This central plate of a folding-arm quadcopter, ten a year, carries a servo and battery tray on top and four arms, their racks and a board deck underneath. From the centre of its underside, each arm's 3 mm pivots lie 57 mm out and 16 mm down (turning, with an 11 mm gear) and 50.5 mm out and 23.5 mm down (fixed, in a bar 18.6 mm wide inside); four racks, 8 mm high, slide 14.5 mm outward, backs 20.25 mm off centre, cranks starting 26.8 mm out, and a keeper under them is held by four M2 screws, 23.6 mm out on the arms' axes and 8.4 mm down; M2.5 posts stand at (±48, ±18.5) and (±18.5, ±48); each motor lead is tied at (44, 9.6), 12.5 mm down. On axes turned 45° the 26 mm servo horn is central, the case's M2.5 holes at x −10.5 and 41.5, y ±13.5, and M2 tray screws at (−46, ±10), (−26, ±10) and (−8, −44.5); each arm lifts 6 N, each rack pushes 64 N.

Pivots, rack guides and servo seat must agree with one another, so I make them one piece. Ten a year suits printing. PETG is tough, and with the flat top on the bed everything else grows upward from a 5 mm plate.

Each arm hangs between two lugs, 11.3 mm apart inside and 18 mm over the outside, which fit the gear and the straddling bar. The same lugs guide the rack's outer end. They flare by 3 mm a side where they meet the plate, and there they bend most.

Four guide blocks, 8.4 mm deep, back the racks with 0.08 mm of room. Their outer faces lie at 26.8 mm, so an open rack's crank rests on them and thrust does not reach the servo. Printing cannot hold 0.08 mm, so guides, lug faces and the horn's hole, which centres the servo, are milled in one set-up. The pivots are reamed in line: 3.03 mm where the pin turns, 2.98 mm where it is pressed in. A slotted tab beside each pair of lugs takes the lead's tie.

CAD program (CadQuery, mm):

```python
"""Main plate. Carries the servo and the pack on top, and the rack guides and root lugs underneath."""

import math
import cadquery as cq

ARMS = (0, 90, 180, 270)
ROOT = 57  # centre to the upper root axis
TALON_LOW = (-6.5, -7.5)  # lower pins from the upper ones: outward, up
BAR_W, BAR_H = 18, 6
TONGUE = 11
PLAY, FIT = 0.3, 0.08  # end play of a hinge and room between printed faces, and room between milled faces that guide
FORK = TONGUE + PLAY
PIN_D = 3
LEAD_IN = 0.3
RUN_BORE = PIN_D + 0.03
DOWEL_BORE = PIN_D - 0.02
TALON_WINDOW = (23, 10)
TIE_SLOT = (3, 1.2)
RAIL = (BAR_W - TALON_WINDOW[1]) / 2  # width of the tie's tab, the same as an arm's bar has beside its windows
ROOT_TIE, TAB_L = (44, 9.6, 3.5), 6.2  # on a tab beside the root lug
RACK_H = 8
RACK_BACK = 20.25
CRANK_X = 26.8
PLATE_Z, PLATE_T, PLATE_TIP, PLATE_TIP_W, WAIST = 16, 5, 66, 26, 49
LUG_FROM, LUG_TO, LUG_R, LUG_FLARE, LUG_RELIEF = 45.6, 64, 3.5, 3, 1.5  # the racks stop against the lugs just past folded
GUIDE_FROM, GUIDE_L, GUIDE_H = RACK_BACK + FIT, 20, 8.4
GUIDE_X, GUIDE_T = (GUIDE_FROM + CRANK_X) / 2, CRANK_X - GUIDE_FROM  # open, the cranks rest on the guides, which take thrust and landings off the servo
POST_AT = (48, 18.5)
POSTS = [(a * POST_AT[i], b * POST_AT[1 - i]) for i in (0, 1) for a in (1, -1) for b in (1, -1)]
TRAY_HOLES_AT, TRAY_HOLES_PITCH = -36, 20  # opposite the servo
XT60_SCREW = (-8, -44.5)  # takes the pull on the pack's plug
M25_CLEAR = 2.9
M25_SINK = 5.7
M2_INSERT = 3
INSERT_L = 3
SERVO_TURN = 45
SERVO_HOLES = [(x, y) for x in (-10.5, 41.5) for y in (-13.5, 13.5)]
HORN_D = 26
SERVO_SINK_D, SERVO_SINK = 5, 2


def polar(radius, degrees):
    return radius * math.cos(math.radians(degrees)), radius * math.sin(math.radians(degrees))


def grid(at, size):
    return [(at[0] + a * size[0] / 2, at[1] + b * size[1] / 2) for a in (-1, 1) for b in (-1, 1)]


def lug_rim(centre, degrees):
    """A point on the lug's round edge about a pin."""
    x, y = polar(LUG_R, degrees)
    return centre[0] + x, centre[1] + y


def pin_bore(width, d):
    """Cutter for a reamed hinge hole along y, with a lead-in at both mouths."""
    r, half = d / 2, width / 2
    return (
        cq.Workplane("XY")
        .polyline([(0, -half), (r + LEAD_IN, -half), (r, LEAD_IN - half), (r, half - LEAD_IN), (r + LEAD_IN, half), (0, half)])
        .close()
        .revolve(360, (0, 0), (0, 1))
    )


def plate_outline():
    """Four blunt corners with hollowed edges between them."""
    radius = math.hypot(PLATE_TIP, PLATE_TIP_W / 2)
    half = math.degrees(math.atan2(PLATE_TIP_W / 2, PLATE_TIP))
    outline = cq.Workplane("XY").moveTo(PLATE_TIP, -PLATE_TIP_W / 2)
    for angle in ARMS:
        outline = outline.lineTo(*polar(radius, angle + half)).threePointArc(
            polar(WAIST, angle + 45), polar(radius, angle + 90 - half)
        )
    return outline.close()


def tray_holes():
    return [*grid((TRAY_HOLES_AT, 0), (TRAY_HOLES_PITCH, TRAY_HOLES_PITCH)), XT60_SCREW]


low = (ROOT + TALON_LOW[0], TALON_LOW[1])
high = (ROOT + 1, 0)
lugs = (
    cq.Workplane("XZ", origin=(0, -FORK / 2, 0))
    .moveTo(LUG_FROM, PLATE_Z)
    .lineTo(LUG_FROM, PLATE_Z - RACK_H)
    .lineTo(low[0] - LUG_R, 0)
    .lineTo(low[0] - LUG_R, low[1])
    .threePointArc(lug_rim(low, -112.5), lug_rim(low, -45))
    .lineTo(*lug_rim(high, -45))
    .threePointArc(lug_rim(high, -22.5), lug_rim(high, 0))
    .lineTo(LUG_TO, PLATE_Z - RACK_H)
    .lineTo(LUG_TO, PLATE_Z)
    .close()
    .extrude((BAR_W - FORK) / 2)
    .faces("|Y")
    .edges("not >Z")
    .chamfer(LEAD_IN)
)
flare = (
    cq.Workplane("YZ", origin=(LUG_FROM + LEAD_IN, 0, 0))
    .polyline([(-BAR_W / 2, PLATE_Z), (-BAR_W / 2 - LUG_FLARE, PLATE_Z), (-BAR_W / 2, PLATE_Z - RACK_H)])
    .close()
    .extrude(LUG_TO - LUG_FROM - 2 * LEAD_IN)
)
relief = (  # clears the rack's inside corner
    cq.Workplane("XY", origin=(LUG_FROM, -FORK / 2, PLATE_Z)).polygon(4, 2 * LUG_RELIEF).extrude(-GUIDE_H)
)
lugs = (
    lugs.union(flare)
    .cut(relief)
    .mirror("XZ", union=True)
    .cut(pin_bore(BAR_W, RUN_BORE).translate((ROOT, 0, 0)))
    .cut(pin_bore(BAR_W, DOWEL_BORE).translate((low[0], 0, low[1])))
)

tab = (  # takes the motor lead's first tie
    cq.Workplane("XY")
    .rect(TAB_L, RAIL)
    .extrude(-(PLATE_Z - ROOT_TIE[2] + BAR_H / 2))
    .edges("|Z and >Y")
    .fillet(1.8)
    .cut(
        cq.Workplane("XY", origin=(0, 0, ROOT_TIE[2] + BAR_H / 2 - PLATE_Z))
        .box(TIE_SLOT[0], RAIL, TIE_SLOT[1], centered=(True, True, False))
    )
)

guide = (
    cq.Workplane("XY")
    .center(GUIDE_X, 0)
    .rect(GUIDE_T, GUIDE_L)
    .extrude(-GUIDE_H)
    .edges("|Z")
    .chamfer(0.8)
    .faces("<Z")
    .workplane(centerOption="CenterOfBoundBox")  # for an M2 insert
    .cskHole(M2_INSERT, M2_INSERT + 2 * LEAD_IN, 90, 2 * INSERT_L)
)

plate = plate_outline().extrude(PLATE_T).edges("|Z").fillet(3)
for angle in ARMS:
    for part in (guide, lugs.translate((0, 0, -PLATE_Z)), tab.translate((ROOT_TIE[0], ROOT_TIE[1], 0))):
        plate = plate.union(part.rotate((0, 0, 0), (0, 0, 1), angle))

plate = (
    plate.copyWorkplane(cq.Workplane("XY", origin=(0, 0, PLATE_T)))
    .pushPoints([(0, 0)])
    .cskHole(HORN_D + 2 * FIT, HORN_D + 2 * FIT + 2 * LEAD_IN, 90, PLATE_T)  # centres the servo between the guides
    .pushPoints(POSTS)
    .cskHole(M25_CLEAR, M25_SINK, 90, PLATE_T)
    .transformed(rotate=(0, 0, SERVO_TURN))
    .pushPoints(tray_holes())
    .cskHole(M2_INSERT, M2_INSERT + 2 * LEAD_IN, 90, PLATE_T)
)

underside = cq.Plane(origin=(0, 0, 0), xDir=(*polar(1, SERVO_TURN), 0), normal=(0, 0, -1))
plate = (
    plate.copyWorkplane(cq.Workplane(underside))
    .pushPoints(SERVO_HOLES)
    .cboreHole(M25_CLEAR, SERVO_SINK_D, SERVO_SINK, PLATE_T)
)

result = plate
```
